Behind the charging plates of a mobile robot, current has to get through an insulating block to a cable lug at the back. Each plate has two such passages, and one of them may carry the full 15 A at 48 V.

Requirements, measured from the block's rear face:
- The block is 14.3 mm thick with a 10.0 mm hole. The plate lies flat on its front.
- An M5 stud from the plate runs through the passage. A nut on it clamps plate, this part and the lug together.
- The block stands on an earthed steel bracket, 3.04 mm thick, with a 28 mm hole round the passage. The lug must sit well behind the bracket.
- The part must stay in the block when the nut is off.
- Contact faces stay bare.
- 1,200 a year, four per robot.

Current should flow through solid metal and not through the stud's thread, so I make a copper sleeve round the stud, turned from bar in one piece.

The shank is 10.05 mm, 0.05 mm over the hole, and stays put once pressed in. It is 14.5 mm long, ±0.05 mm, which is 0.2 mm more than the block is thick. At 14.3 mm the head and the plate would both bear on the block, so a shank that came out a little under length would never touch the plate, and the current would take the stud's thread after all. I ask the block's designer to hold its thickness to ±0.1 mm. The shank is then at least 14.45 - 14.4 = 0.05 mm longer than the block is thick. It is pressed in against a flat stop on the block's front, until its end is level there, which leaves about 0.2 mm free under the head. So the plate lies flat on the block, and the nut still clamps it to the copper. A 0.4 mm chamfer starts it in the hole. The 5.5 mm bore clears the M5 stud and leaves 56 mm² of copper: 15 / 56 = 0.27 A/mm², so it hardly warms.

Behind the block a 14 mm head takes the push of the press and gives the lug a broad seat. It is 8.8 mm long and, with the gap under it, reaches 9 mm behind the block, which puts the lug 6 mm behind the bracket's rear face. In the 28 mm hole the head keeps 7 mm of air all round.

The part in FreeCAD (millimetres):

```python
"""Contact pillar."""

import FreeCAD as App
import Part
from FreeCAD import Vector

CAMERA_X = -395
CLEAR = {3: 3.4, 4: 4.5, 5: 5.5, 8: 9}
MAST_X = CAMERA_X + 25
CONTACT_X = -397
CONTACT = (43, 95, 12.7)
PILLAR_D = 10
PILLAR_PRESS = 0.05
PILLAR_HEAD = (14, 9)  # diameter, and reach behind the block
PILLAR_GAP = 0.2  # free under the head: the shank is that much longer than the block is thick, so that it meets the plate
INSULATOR = (108, 100, MAST_X - CONTACT_X - CONTACT[2])


def turned(points):
    """Revolves a profile of (diameter, z) about z."""
    corners = [Vector(d / 2, 0, z) for d, z in points]
    profile = Part.Face(Part.makePolygon(corners + corners[:1]))
    return profile.revolve(Vector(0, 0, 0), Vector(0, 0, 1), 360)


(head, back), shank, front = PILLAR_HEAD, PILLAR_D + PILLAR_PRESS, INSULATOR[2]
# pressed into the insulator, level with its front; z = 0 is the block's rear face
pillar = turned([(CLEAR[5], -back), (head, -back), (head, -PILLAR_GAP), (shank, -PILLAR_GAP), (shank, front - 0.4), (shank - 0.8, front), (CLEAR[5], front)])

result = pillar
Part.show(result)
```
